A robot's carriage carries a servo motor, valves and a circuit board that need a cover over front, top and back.

- Datum: top face of the carriage plate, over the middle of the robot's beam; y to the rear, z up.
- Side sheets: inner faces at x = ±146; they hold the cover on the carriage, and their outline follows this part.
- Two beams pass out under the front edge, tops at z = 84. The space between them is guarded separately.
- A vacuum switch stands on one beam, before the cover: rear side at y = −81, z 111 to 141. Its bracket can be shifted along the beam.
- To be covered: a vacuum tube at y = −68, z = 98; an ejector, y −56 to 6 with its ports, up to z = 133; valves, y 60 to 161, up to z = 157; a board on its bridge, back to y = 338, with cables up to z = 210.
- Warm air from motor and valves must get out.
- The carriage accelerates at 6 m/s²; the hall is dusty.
- 200 a year.

Everything tall stands at the back and only low parts at the front, so the cover can be one strip that follows this profile. I cut it by laser from 1.5 mm DC01, press the small lower bend and roll the two large ones; at 200 a year a mould for a hood this large isn't worth having.

The strip is 292 wide and fits between the side sheets, to which it is welded. The rear wall's outer face stands at y = 385, which leaves 45.5 mm between wall and bridge. The top is at z = 295, which leaves the cables room to arch. From there the front slopes down at 47° to a short upright wall at y = −80, before the vacuum tube and 1 mm behind the vacuum switch. It ends at z = 88, 4 mm above the beams. A rolled and welded cover can be out by more than the 1 mm at the switch, so the switch's bracket must be set 5 mm further forward on its beam; that leaves 6 mm.

The two upper bends have a radius of 90 and the lower one 20. Inside, the lower one is 18.5, too tight for common plate rolls, so it is pressed over a radius punch. The large curves also stiffen the thin sheet.

Six slots of 110 × 4 let warm air out. On the slope they would face upward, and in this hall dust would fall through them onto the ejector and the tubes. So they lie in the upright rear wall, with their middle at z = 160: they reach from z = 123 to 197, above the bridge and below the bend, which starts at z = 205, so that rolling doesn't distort them. The warm air that stays above them touches only cables. The model below shows the cover alone, without the switch and its bracket.

CAD program (CadQuery, mm):

```python
"""Hood wrapper."""

import math
import cadquery as cq

WASHERS = {5: (10, 5.3, 1), 8: (16, 8.4, 1.6), 10: (20, 10.5, 2)}
SHEET = 1.5
COVER_PLAY = WASHERS[5][2]
FRAME_W = 290
HOOD_Y, HOOD_H, HOOD_KNEE, HOOD_ANGLE, HOOD_R, KNEE_R, HOOD_CHIN = (-80, 385), 295, 133, 47, 90, 20, 88
REAR_VENTS, REAR_VENTS_Z = (110, 4, 14, 6), 160  # long, wide, pitch, count; upright, so that no dust falls in

width = FRAME_W + 2 * COVER_PLAY
brow = HOOD_Y[0] + (HOOD_H - HOOD_KNEE) / math.tan(math.radians(HOOD_ANGLE))

# the hood as a solid block, with a floor just below z = 0
wrapper = (
    cq.Workplane("YZ")
    .polyline([
        (HOOD_Y[1], -SHEET),
        (HOOD_Y[1], HOOD_H),
        (brow, HOOD_H),
        (HOOD_Y[0], HOOD_KNEE),
        (HOOD_Y[0], -SHEET),
    ])
    .close()
    .extrude(width / 2, both=True)
    .edges("|X and >Z").fillet(HOOD_R)
    .edges("|X").edges("<Y").edges(">Z").fillet(KNEE_R)
)

# hollowed from side to side
wrapper = wrapper.faces(">X").wires().toPending().offset2D(-SHEET).cutBlind(-width)

# open underneath, and in front up to the chin
opening = (
    cq.Workplane("YZ")
    .polyline([
        (HOOD_Y[0] - 10, -10),
        (HOOD_Y[1] + 10, -10),
        (HOOD_Y[1] + 10, 0),
        (0, 0),
        (0, HOOD_CHIN),
        (HOOD_Y[0] - 10, HOOD_CHIN),
    ])
    .close()
    .extrude(width, both=True)
)

long, wide, pitch, count = REAR_VENTS
vents = (
    cq.Workplane("XZ", origin=(0, HOOD_Y[1], REAR_VENTS_Z))  # the rear wall's outer face
    .rarray(1, pitch, 1, count)
    .slot2D(long, wide)
    .extrude(2 * SHEET, both=True)
)

result = wrapper.cut(opening).cut(vents)
```
